Behind a robot's shoulder, a removable plate carries the rear end of the joint that swings the arm sideways, on a 30 × 42 × 7 mm bearing that begins 46.25 mm behind the shoulder's centre. It bolts to a fork whose flat rear face lies at that same 46.25 mm and runs from 41 mm inboard of the joint axis to a rounded end, at 55 mm at axis height and about 50 mm at the height of the pins; 48 mm inboard the fork has M4 threads at axis height and 10 mm above and below, and 6 mm pins 18.5 mm above and below, the upper one a diamond pin that is free up and down. When the arm is raised forward at the drive's 105 N m peak, front and rear bearings, 82.5 mm apart from middle to middle, share it, which puts 1.27 kN up or down on this bearing; a cover with a 39 mm spigot and six M3 screws on 66 mm goes on the outside, and four plates are needed a year.

This is a short cantilever: 1.27 kN acts 48 mm from the pins. That is 61 N m on pins 37 mm apart, or 1.65 kN each. The load itself comes on the round pin alone, since the diamond pin is free up and down. Together they make about 2.1 kN, 74 MPa in a 6 mm pin. The three M4 screws therefore only have to clamp.

It is a flat 9 mm plate, milled from 7075-T6. The head has a radius of 41 mm, which leaves 8 mm outside the cover's screw circle. The tail narrows to 46 mm and overlaps the fork by 14.5 mm, just past the rounded end of its flat, enough for one row of screws and pins. The fork's pin holes break out of the flat's edge by just under 1 mm, where the flank has dropped about 0.6 mm, so the pins still have over 7 of their 8 mm in the fork all round.

The bearing goes in from the inner face. Its seat is 7.5 mm deep, so the outer ring floats and the plate can be drawn off without a puller. The 1.5 mm lip left outside is bored to 39 mm and centres the cover.

The model, in CadQuery:

```python
"""Shoulder cheek."""

import cadquery as cq

LEAD = 0.5  # lead-in chamfer of bores, spigots and seats
GAP = 1.5  # between a drive's cap and the cheek beside it

CLEAR = {4: 4.5}
COUNTERBORE = {4: 7.6}

SUPPORT = (30, 35.8, 42, 7)  # thin-section bearing: bore, inner ring, outside, width; it is bonded on its trunnion, and the cheek slides over it
TRUNNION_H = SUPPORT[3]
SUPPORT_D = SUPPORT[2] + 0.03
SUPPORT_LIP = 39
SUPPORT_DEPTH = TRUNNION_H + 0.5
ARM_D = 76  # housing
ARM_LENGTH = 91
ARM_HALF = (ARM_LENGTH + GAP) / 2  # from a fork's middle to each cheek

CHEEK_T = 9
FORK_THROAT = -ARM_D / 2 - 3
SHOULDER_CAP_D = 86

r = SHOULDER_CAP_D / 2 - 2
plate = (
    cq.Workplane("XZ", origin=(0, ARM_HALF, 0))
    .moveTo(0, -r)
    .lineTo(-20, -r)
    .lineTo(FORK_THROAT - 14.5, -23)
    .lineTo(FORK_THROAT - 14.5, 23)
    .lineTo(-20, r)
    .lineTo(0, r)
    .threePointArc((r, 0), (0, -r))
    .close()
    .extrude(-CHEEK_T)
)
plate = plate.edges("|Y").edges(">>X[1]").fillet(40)
plate = plate.edges("|Y").edges("<X").fillet(6)

# Seat of the support bearing; the bearing goes in from the inner face
plate = (
    plate.copyWorkplane(cq.Workplane("XZ", origin=(0, ARM_HALF, 0)))
    .pushPoints([(0, 0)])
    .cboreHole(SUPPORT_LIP, SUPPORT_D, SUPPORT_DEPTH)
)
plate = (
    plate.faces("<Y")
    .edges(cq.selectors.NearestToPointSelector((0, ARM_HALF, 0)))
    .chamfer(LEAD)
)

# Rear cheek screws, counterbored from outside
plate = (
    plate.copyWorkplane(cq.Workplane("ZX", origin=(0, ARM_HALF + CHEEK_T, 0)))
    .pushPoints([(z, FORK_THROAT - 7) for z in (-10, 0, 10)])
    .cboreHole(CLEAR[4], COUNTERBORE[4], CHEEK_T - 4.5)
)

# Rear cheek dowels: they take the rear bearing's share of the pitch drive's torque
plate = (
    plate.copyWorkplane(cq.Workplane("XZ", origin=(0, ARM_HALF, 0)))
    .pushPoints([(FORK_THROAT - 7, z) for z in (-18.5, 18.5)])
    .hole(6)
)

# Tapped holes of the cover screws
plate = (
    plate.copyWorkplane(cq.Workplane("XZ", origin=(0, ARM_HALF, 0)))
    .polarArray(66 / 2, 0, 360, 6)
    .hole(3)
)

result = plate
```
